- Job: upper half of the clamp that holds a racing quadcopter's four arms, and the floor under its circuit boards.
- Datum: plate centre; x right, y forward.
- Arms, 5 mm thick, lie against the underside. M3 screws come up through them at (±12.5, ±24.5) and (±4.27, ±17.98), and must find a thread here. No spanner reaches the upper side once the boards are in.
- Standoffs 5 mm across stand above the four outer screws.
- Four M3 board screws pass upward at (±10, ±10), with 6 mm washers underneath.
- The lowest board lies 3 mm above the upper face.
- Load: 15 N of lift, 73.3 mm outside each outer screw, so about 105 N pulls down on each inner screw and 120 N pushes the plate up beside each outer one.
- Outdoors, dry, with crashes.
- 400 a year.

A 2 mm plate holds only four turns of M3, too few for screws that are undone after each crash. I press flanged steel nuts into eight 4.2 mm holes from above. Their shanks are 1.9 mm long, so they stay inside the plate and the arms lie flat. The 1 mm flanges fit under the board. An inner screw's 105 N spreads over the flange's ring, π/4 × (5.6² - 4.2²) = 10.8 mm², which is 10 MPa.

The board screws get 3.2 mm clearance holes. The outline is a chain of round lobes joined by hollow arcs. It leaves 2.3 mm of metal round the outer nut holes and 2.7 mm round the board holes, and drops the rest for mass. Aluminium 7075-T6 sheet is drilled and routed, which needs no tooling at 400 a year, then tumbled and anodised.

The part in build123d (millimetres):

```python
"""Middle plate."""

from math import acos, atan2, cos, degrees, dist, radians, sin
from build123d import *

MOTOR_X, MOTOR_Y = 70, 70  # a square X, 198 across the diagonal
POST_X, POST_Y = 12.5, 24.5
STACK = 10  # half of the 20 x 20 board pattern
CORNERS = [(1, -1), (1, 1), (-1, 1), (-1, -1)]  # rear right, front right, front left, rear left
ARM_ANGLE = degrees(atan2(MOTOR_Y - POST_Y, MOTOR_X - POST_X))
M3_CLEAR = 3.2
PRESS_HOLE = 4.2
PLATE_T = 2
ROOT_SCREW = 10.5  # the second screw lies this far inside the standoff
MIDDLE_LOBE, MIDDLE_STACK_LOBE, MIDDLE_WAIST_R, MIDDLE_NOTCH_R, MIDDLE_END_R = 4.4, 4.3, 24, 10, 13


def on_arm(u, v, z=0, corner=(1, 1)):
    """The point u along an arm from its standoff and v across it, toward the craft's nose or tail."""
    c, s = cos(radians(ARM_ANGLE)), sin(radians(ARM_ANGLE))
    return (corner[0] * (POST_X + u * c - v * s), corner[1] * (POST_Y + u * s + v * c), z)


def quarters(x, y):
    return [(i * x, j * y) for i, j in CORNERS]


def hollow(a, b, radius):
    """The hollow arc, outside an anticlockwise outline, that touches the lobes a and b (x, y, r)."""
    span, ra, rb = dist(a[:2], b[:2]), a[2] + radius, b[2] + radius
    turn = atan2(b[1] - a[1], b[0] - a[0]) - acos((ra * ra + span * span - rb * rb) / (2 * ra * span))
    return (a[0] + ra * cos(turn), a[1] + ra * sin(turn), -radius)


def belt(circles):
    """The face inside a belt that runs anticlockwise round the circles (x, y, r); r is negative for a hollow."""
    runs, edges = [], []
    for a, b in zip(circles, circles[1:] + circles[:1]):
        lean = (a[2] - b[2]) / dist(a[:2], b[:2])
        out = atan2(b[1] - a[1], b[0] - a[0]) - acos(lean if abs(lean) < 1 - 1e-9 else round(lean))
        runs.append([Vector(c[0] + c[2] * cos(out), c[1] + c[2] * sin(out)) for c in (a, b)] + [Vector(-sin(out), cos(out))])
    for (_, enter, heading), (leave, arrive, _) in zip(runs[-1:] + runs, runs):
        edges.append(Edge.make_tangent_arc(enter, heading, leave))
        if (arrive - leave).length > 1e-6:
            edges.append(Edge.make_line(leave, arrive))
    return Face(Wire(edges))


def lobed(lobes, radii):
    """The face whose lobes (x, y, r) are joined by hollow arcs of these radii."""
    return belt([c for a, b, r in zip(lobes, lobes[1:] + lobes[:1], radii) for c in (a, hollow(a, b, r))])


POST_HOLES, STACK_HOLES = quarters(POST_X, POST_Y), quarters(STACK, STACK)
ROOT_AT = on_arm(-ROOT_SCREW, 0)[:2]
ROOT_HOLES = quarters(*ROOT_AT)


def middle_outline():
    side = [(POST_X, -POST_Y, MIDDLE_LOBE), (STACK, -STACK, MIDDLE_STACK_LOBE), (STACK, STACK, MIDDLE_STACK_LOBE), (POST_X, POST_Y, MIDDLE_LOBE)]
    return lobed(side + [(-x, -y, r) for x, y, r in side], [MIDDLE_NOTCH_R, MIDDLE_WAIST_R, MIDDLE_NOTCH_R, MIDDLE_END_R] * 2)


with BuildPart() as plate:
    with BuildSketch():
        add(middle_outline())
    extrude(amount=PLATE_T)
    with Locations(*POST_HOLES, *ROOT_HOLES):
        Hole(PRESS_HOLE / 2)
    with Locations(*STACK_HOLES):
        Hole(M3_CLEAR / 2)

result = plate.part
```
